Each scrubbing brush of a pool robot is driven from outside the side wall, and this part takes the drive through to it. Count x outward from the inner face of the driving idler's teeth.

The idler has 14 teeth of module 1.5 and 20°, shifted by +0.25, 8 wide, and its axis is 21.7 away. Our part must turn as fast as the idler. It runs in a plain ABS bore that ends at x -0.4, where it is 14.4 across, and tapers to 13.9 at the wall's inside, x -28. The brush begins at x -28.4, with a hexagon socket 10.2 across flats and 7.6 deep. Behind that is a pilot hole for a 3.5 x 19 screw, which should hold the two together and go in from outside.

Normal speed is 91 rpm, in water with fine sand. A jammed brush puts 95 N on the teeth. Yearly need: 60,000.

Gear, journal and drive end make one piece in acetal, which runs wet on ABS without grease and moulds to gear accuracy.

Equal speed means 14 teeth again, with the idler's module and shift. The tips reach radius 12.3 and the roots 9.0, so 0.4 is left between tip and root at 21.7 centres. The jam gives 95 N x 10.5 mm = 1.0 N m.

The journal is 14 across at the gear and tapers to 13.5, following the bore with about 0.4 of play. Then comes a hexagon 10 across flats and 8 long: 0.4 for the gap between wall and brush, and 7.6 down to the socket's floor. At 1.0 N m it sees roughly 5 MPa of shear, little for acetal.

A stepped hole runs through the middle: 12.5 in the gear, 8.4 in the journal, 4 in the hexagon. It keeps the walls even for moulding. The screw's head seats 3 above the hexagon's shoulder, and 8 mm of its thread reach into the brush.

The part in CadQuery (millimetres):

```python
"""Brush gear, drawn along z: its z is the brief's x. SIDE_IN and GEAR_X count from the robot's middle."""

import math
import cadquery as cq

WALL = 3
DRAFT = 0.7
LEAST_DRAFT = 0.55
SMALL, LARGE = 2.9, 3.5  # thread-forming screws
CLEAR = {SMALL: 3.3, LARGE: 3.9}
SIDE_IN = 143
MODULE, SHIFT, BACKLASH, GEAR_X, GEAR_W = 1.5, 0.25, 0.4, 171, 8
PINION_TEETH = 14
JOURNAL_D = 14
HEX_AF = 10
HEX_L = 8


def sin(angle):
    return math.sin(math.radians(angle))


def cos(angle):
    return math.cos(math.radians(angle))


def tan(angle):
    return math.tan(math.radians(angle))


def polar(radius, angle):
    return radius * cos(angle), radius * sin(angle)


def steps(start, end, count):
    return [start + (end - start) * k / count for k in range(count + 1)]


def post(d, z0, z1, draft=DRAFT):
    """A drafted boss or bore: d across at z0, narrower toward z1."""
    height = abs(z1 - z0)
    direction = cq.Vector(0, 0, 1 if z1 > z0 else -1)
    return cq.Workplane(obj=cq.Solid.makeCone(d / 2, d / 2 - height * tan(draft), height, cq.Vector(0, 0, z0), direction))


def teeth(count, shift):
    """The outline of an involute spur gear of 20 degrees, with a tooth on +x."""
    pitch = MODULE * count / 2
    base, tip, root = pitch * cos(20), pitch + MODULE * (0.95 + shift), pitch - MODULE * (1.25 - shift)
    involute = lambda r: math.degrees(math.tan(a := math.acos(base / r)) - a)
    half = math.degrees((math.pi / 2 + 2 * shift * tan(20) - BACKLASH / 2 / MODULE) / count) + involute(pitch)
    flank = [(r, half - involute(r)) for r in steps(base, tip, 4)]
    foot = flank[0][1]
    outline = cq.Workplane("XY").moveTo(*polar(root, -foot))
    for k in range(count):
        at = lambda r, a: polar(r, a + 360 * k / count)
        outline = (
            outline.lineTo(*at(base, -foot))
            .spline([at(r, -a) for r, a in flank[1:]], includeCurrent=True)
            .threePointArc(at(tip, 0), at(tip, flank[-1][1]))
            .spline([at(r, a) for r, a in flank[-2::-1]], includeCurrent=True)
            .lineTo(*at(root, foot))
            .threePointArc(at(root, 180 / count), at(root, 360 / count - foot))
        )
    return outline.close()


shoulder_z = SIDE_IN - GEAR_X
hexagon = (
    cq.Workplane("XY", origin=(0, 0, shoulder_z))
    .polygon(6, HEX_AF / cos(30))
    .extrude(-HEX_L, taper=DRAFT)
)
gear = (
    teeth(PINION_TEETH, SHIFT)
    .extrude(GEAR_W)
    .union(post(JOURNAL_D, 0, shoulder_z, draft=LEAST_DRAFT))
    .union(hexagon)
    .cut(post(12.5, GEAR_W, WALL))
    .cut(post(8.4, WALL, shoulder_z + WALL))
    .cut(post(CLEAR[LARGE] + 0.1, shoulder_z - HEX_L, shoulder_z + WALL))
)

result = gear
```
